An X-ray detector rides up and down on two rails. Their guide blocks stay still, and this plate ties them and the lift's nut to the bracket on the gantry's arm.

Datum: the centre of the four blocks, x across, z up.
- Blocks at x ±86, z ±45, each with four M5 threads, 32 mm apart across and 36 mm along.
- Nut block on the same face: two M8 threads at x ±14, z 18. The screw's axis is 70 mm in front of that face.
- Bracket on the other face, flat, from x 0 to 70: M10 threads at x 26 and 52, z -23 and 82.
- A cable bundle passes at x 44, z 36, through a 30 mm way.
- Limit switches at x -54 sense metal edges at z 100 and z -94.
- The hood's back, a flat sheet, moves with the rails 19 mm behind the blocks' face, on 10 mm hexagon posts at x ±117.
- The drive pushes with 2.5 kN at most. An obstacle can take that push at the detector, 383 mm in front of the blocks' face. The arm may hang any way up.
- Quantity: 200 a year.

Everything meets on two faces, so a flat plate does the job: 6061, laser-cut to 220 x 194 mm, with the screws' holes made on the mill because their heads are sunk. The blocks' holes leave the M5 screws 0.25 mm of play each way, so the blocks line up on the rails before they are tightened. Its upper and lower edges are the limit switches' targets, which fixes the height without any extra flags.

The thickness follows from the screws. The bracket lies flat on the back, and its edge covers four of the sixteen M5 heads. The hood's back passes the others with only 4 mm of room, and a head is 5 mm high, so I sink them all. In 15 mm they sink 6 mm and still clamp 9 mm. The nut block's M8 screws are countersunk from the same side, and the bracket's M10 screws from the front.

An obstacle's push acts 398 mm from the bracket: 2,500 x 0.398 / 0.105 = 9.5 kN on a pair of M10 screws, or 4.7 kN each, which they carry easily. A 30 mm hole passes the cables straight through to the bracket. The cables, one of them at 230 V, bend over its front edge whenever the detector travels, and a sharp edge could wear through their sheaths. So that edge is rounded to 2 mm, on the mill, from the same side as the M10 countersinks.

CAD program (build123d, mm):

```python
"""Lift carriage plate. The datum, the centre of the four blocks, is at x 0, z 730 here; the blocks' face is at y 408 and the bracket's at y 423."""

from dataclasses import dataclass
from build123d import *

UP = (0, 0, 1)
NEAR = (0, -1, 0)
FAR = (0, 1, 0)
CUT = Mode.SUBTRACT
CLEAR = {3: 3.4, 4: 4.5, 5: 5.5, 6: 6.6, 8: 9, 10: 11, 12: 13.5, 16: 18, 20: 22}
CAP_HEAD = {3: 5.5, 4: 7, 5: 8.5, 6: 10, 8: 13, 10: 16, 12: 18, 16: 24, 20: 30}
CAP = "ISO4762"
SUNK = "ISO10642"


@dataclass
class Screws:
    """A set of like screws. Each place lies under a cap head, or level with the top of a countersunk one, with z along the way the screw comes out."""

    kind: str
    d: int
    length: int
    places: list

    @property
    def name(self):
        return f"{self.kind} M{self.d}x{self.length}"


def facing(point, way, along=None):
    return Location(Plane(origin=point, z_dir=way, x_dir=along or ((0, 1, 0) if abs(way[0]) > 0.9 else Vector(0, 1, 0).cross(Vector(way)) if abs(way[1]) < 0.9 else (1, 0, 0))))


def spots(way, points):
    return [facing(p, way) for p in points]


def corners(u, v, at=(0, 0)):
    return [(at[0] + i * u / 2, at[1] + j * v / 2) for i in (-1, 1) for j in (-1, 1)]


FLOOR = Location()
HEAD_Z = (636, 830)
CARRIAGE_Y = 423
CARRIAGE_T = 15
CARRIAGE_Z = 730
CARRIAGE_W = 220
CARRIAGE_SCREWS = Screws(SUNK, 10, 35, spots(NEAR, [(x, CARRIAGE_Y - CARRIAGE_T, z) for x in (26, 52) for z in (707, 812)]))
HEAD_PORT = facing((44, CARRIAGE_Y, 766), FAR)
PORT_EDGE = 2  # the radius on the cable hole's front edge, over which the cables bend
RAIL_20 = (20, 17.5, 30, 44, 77, (32, 36), 5)
LIFT_FACE = CARRIAGE_Y - CARRIAGE_T - RAIL_20[2]
LIFT_BLOCKS = [facing((x, LIFT_FACE, z), FAR, UP) for x, z in corners(172, 90, (0, CARRIAGE_Z))]
NUT_Z = 748
NUT_BLOCK_SCREWS = Screws(SUNK, 8, 30, spots(FAR, [(x, CARRIAGE_Y, NUT_Z) for x in (-14, 14)]))


def side(y):
    """The plane at y on which a sketch has x and z; it extrudes toward -y."""
    return Plane.XZ.offset(-y)


def outline(*points):
    """A closed outline through corners (u, v) or (u, v, radius)."""
    with BuildSketch() as sketch:
        Polygon(*[p[:2] for p in points], align=None)
        for u, v, *radius in points:
            if radius:
                fillet(sketch.vertices().sort_by_distance((u, v, 0))[0], radius[0])
    return sketch.sketch


def oblong(u0, u1, v0, v1, r=0):
    return outline(*[(*p, r) if r else p for p in ((u0, v0), (u1, v0), (u1, v1), (u0, v1))])


def rod(d, z0, z1, places=(FLOOR,), mode=Mode.ADD):
    """A cylinder from z0 to z1 along the z of each place."""
    with Locations(*[p * Pos(0, 0, (z0 + z1) / 2) for p in places]):
        Cylinder(d / 2, abs(z1 - z0), mode=mode)


def clearance(screws, grip, sink=0):
    """Holes for the shanks through the grip; counterbores or countersinks for the heads."""
    rod(CLEAR[screws.d], -grip, 0, screws.places, CUT)
    if screws.kind == SUNK:
        head = 1.12 * screws.d
        with Locations(*[p * Pos(0, 0, -head / 2) for p in screws.places]):
            Cone(0, head, head, mode=CUT)
    if sink:
        rod(CAP_HEAD[screws.d] + (1 if screws.d < 8 else 2), 0, sink, screws.places, CUT)


def block_screws(rail, places, grip, screw):
    return Screws(CAP, rail[6], screw, [p * Pos(x, y, rail[2] + grip) for p in places for y, x in corners(*rail[5])])


LIFT_BLOCK_SCREWS = block_screws(RAIL_20, LIFT_BLOCKS, CARRIAGE_T - 6, 16)

with BuildPart() as plate:
    extrude(side(CARRIAGE_Y) * oblong(-CARRIAGE_W / 2, CARRIAGE_W / 2, *HEAD_Z, 10), CARRIAGE_T)
    rod(30, -CARRIAGE_T, 0, [HEAD_PORT], CUT)
    fillet(plate.edges().filter_by(GeomType.CIRCLE).sort_by_distance(tuple((HEAD_PORT * Pos(0, 0, -CARRIAGE_T)).position))[0], PORT_EDGE)
    clearance(CARRIAGE_SCREWS, CARRIAGE_T)
    clearance(NUT_BLOCK_SCREWS, CARRIAGE_T)
    clearance(LIFT_BLOCK_SCREWS, CARRIAGE_T, sink=CARRIAGE_T)

result = plate.part
```
